The rod of an air cylinder carries 31.4 kN in push and 28.7 kN in pull between the piston and the machine's load.

Measure from the shoulder that the piston parts bear on, plus outward:
- Inward, in order: a sleeve 27 mm long and a piston 26.6 long, both bored 31.75, then a 1-14 UNS nut 33.5 long, tightened with 200 N m
- Outward: the rod runs in a 44.53 mm bronze bush with lip seals, 44.45 nominal. When retracted, the bush and wiper end at 108.5
- Outer shoulder at 128.2, then the load's 1 1/2-12 UNF thread, 50.8 long
- A 1 1/2 in wrench, 15 mm thick, must hold the rod next to the outer shoulder
- The seals slide over the outer end during repairs
- 500 mm/s, unlubricated air, dust

Annual quantity: 300.

Seals and bronze run on this surface without oil, so it must be hard and smooth. C45 can be induction hardened. The body is ground to 44.41 mm, and 0.02 mm of hard chrome brings it to 44.45. Both ends are masked.

The inner journal is 31.67 mm, a 0.08 mm fit in sleeve and piston. It ends 1 mm inside the piston, so the nut clamps the piston and not the journal. At 200 N m the nut pulls about 39 kN, more than the 28.7 kN load. The thread relief, 22.6 mm across, then carries 98 MPa. Both reliefs have 1 mm radii against cracks.

At the outer end a neck of 42.9 mm carries the wrench flats, 38.1 across and 16.5 long. Marks from the wrench stay below the running diameter, and a 2 mm cone leads the seals up from the neck. That cone starts at 109.7 mm, just outside the wiper.

The model, in build123d:

```python
"""Piston rod. z = 0 is the shoulder that the cushion sleeve bears on."""

from build123d import *

INCH = 25.4
STROKE = 2 * INCH
OVERTRAVEL = 0.5  # the middle of the stroke's tolerance, +1/-0
TRAVEL = STROKE + OVERTRAVEL
ROD_D = 1.75 * INCH
CHAMFER = 0.5
FLANGE_T = 0.75 * INCH
CAP_T, HEAD_T, RETAINER_T = 1.5 * INCH, 2 * INCH, 0.75 * INCH
SPIGOT_H = 5.5
TUBE_L = 1.5 * INCH + STROKE
PISTON_T = TUBE_L - 2 * SPIGOT_H - TRAVEL
PISTON_BORE = 1.25 * INCH
CUSHION_L = 27
STUD_D = 1 * INCH
STUD_L = 33
STUD_NECK_D = 22.6
ROD_END_D = 1.5 * INCH
ROD_END_L = 2 * INCH
ROD_END_NECK_D = 35
THREAD_NECK_L, THREAD_NECK_R, THREAD_CHAMFER = 4, 1, 1.5
FLATS_AF, FLATS_L, FLATS_R = 1.5 * INCH, 16.5, 1  # for a 1 1/2 in wrench, 15 thick
ROD_NECK_D, ROD_NECK_L, ROD_LEAD = 1.6875 * INCH, FLATS_L, 2
CHROME = 0.02  # brings the ground rod to size
ROD_GROUND_D = ROD_D - 2 * CHROME
ROD_STANDS = 1.125 * INCH  # shoulder above the retainer
JOURNAL_D, JOURNAL_L = PISTON_BORE - 0.08, CUSHION_L + PISTON_T - 1
CAP_FACE = FLANGE_T + CAP_T
HEAD_FACE = CAP_FACE + TUBE_L
HEAD_TOP = HEAD_FACE + HEAD_T
RETAINER_TOP = HEAD_TOP + RETAINER_T
PISTON_FOOT = CAP_FACE + SPIGOT_H
PISTON_TOP = PISTON_FOOT + PISTON_T
ROD_FOOT = PISTON_TOP + CUSHION_L
ROD_SHOULDER = RETAINER_TOP + ROD_STANDS
ROD_BODY_L = ROD_SHOULDER - ROD_FOOT
UP = (Align.CENTER, Align.CENTER, Align.MIN)
DOWN = (Align.CENTER, Align.CENTER, Align.MAX)


def half_section(*corners):
    """The half section of a round piece, from its corners as (diameter, height)."""
    with BuildSketch(Plane.XZ) as section:
        Polygon(*[(d / 2, z) for d, z in corners], align=None)
    return section.sketch


def ring_section(inner_d, outer_d, z, width):
    """The half section of a plain ring or groove that rises from z."""
    return half_section((inner_d, z), (outer_d, z), (outer_d, z + width), (inner_d, z + width))


def rim(builder, d, *heights):
    """The round edges of one diameter at the given heights."""
    rounds = builder.edges().filter_by(GeomType.CIRCLE)
    return [e for e in rounds if abs(2 * e.radius - d) < 1e-3 and any(abs(e.arc_center.Z - z) < 1e-3 for z in heights)]


with BuildPart() as rod:
    neck = ROD_BODY_L - ROD_NECK_L
    revolve(half_section((0, 0), (ROD_GROUND_D, 0), (ROD_GROUND_D, neck - ROD_LEAD), (ROD_NECK_D, neck), (ROD_NECK_D, ROD_BODY_L), (0, ROD_BODY_L)), Axis.Z)
    # Rod end
    with Locations((0, 0, ROD_BODY_L)):
        Cylinder(ROD_END_D / 2, ROD_END_L, align=UP)
    revolve(ring_section(ROD_END_NECK_D, ROD_END_D, ROD_BODY_L, THREAD_NECK_L), Axis.Z, mode=Mode.SUBTRACT)
    # Piston journal and stud
    Cylinder(JOURNAL_D / 2, JOURNAL_L, align=DOWN)
    Cylinder(STUD_D / 2, JOURNAL_L + STUD_L, align=DOWN)
    revolve(ring_section(STUD_NECK_D, STUD_D, -JOURNAL_L - THREAD_NECK_L, THREAD_NECK_L), Axis.Z, mode=Mode.SUBTRACT)
    chamfer(rim(rod, ROD_END_D, ROD_BODY_L + ROD_END_L) + rim(rod, STUD_D, -JOURNAL_L - STUD_L), THREAD_CHAMFER)
    chamfer(rim(rod, JOURNAL_D, -JOURNAL_L) + rim(rod, ROD_GROUND_D, 0) + rim(rod, ROD_NECK_D, ROD_BODY_L), CHAMFER)
    fillet(rim(rod, ROD_END_NECK_D, ROD_BODY_L, ROD_BODY_L + THREAD_NECK_L) + rim(rod, STUD_NECK_D, -JOURNAL_L, -JOURNAL_L - THREAD_NECK_L), THREAD_NECK_R)
    fillet(rim(rod, JOURNAL_D, 0), CHAMFER)
    # Wrench flats
    with BuildSketch(Plane.XZ):
        with Locations((0, ROD_BODY_L + (THREAD_NECK_L - FLATS_L) / 2)), GridLocations(FLATS_AF + ROD_D, 0, 2, 1):
            RectangleRounded(ROD_D, FLATS_L + THREAD_NECK_L, FLATS_R)
    extrude(amount=ROD_D, both=True, mode=Mode.SUBTRACT)

result = rod.part
```
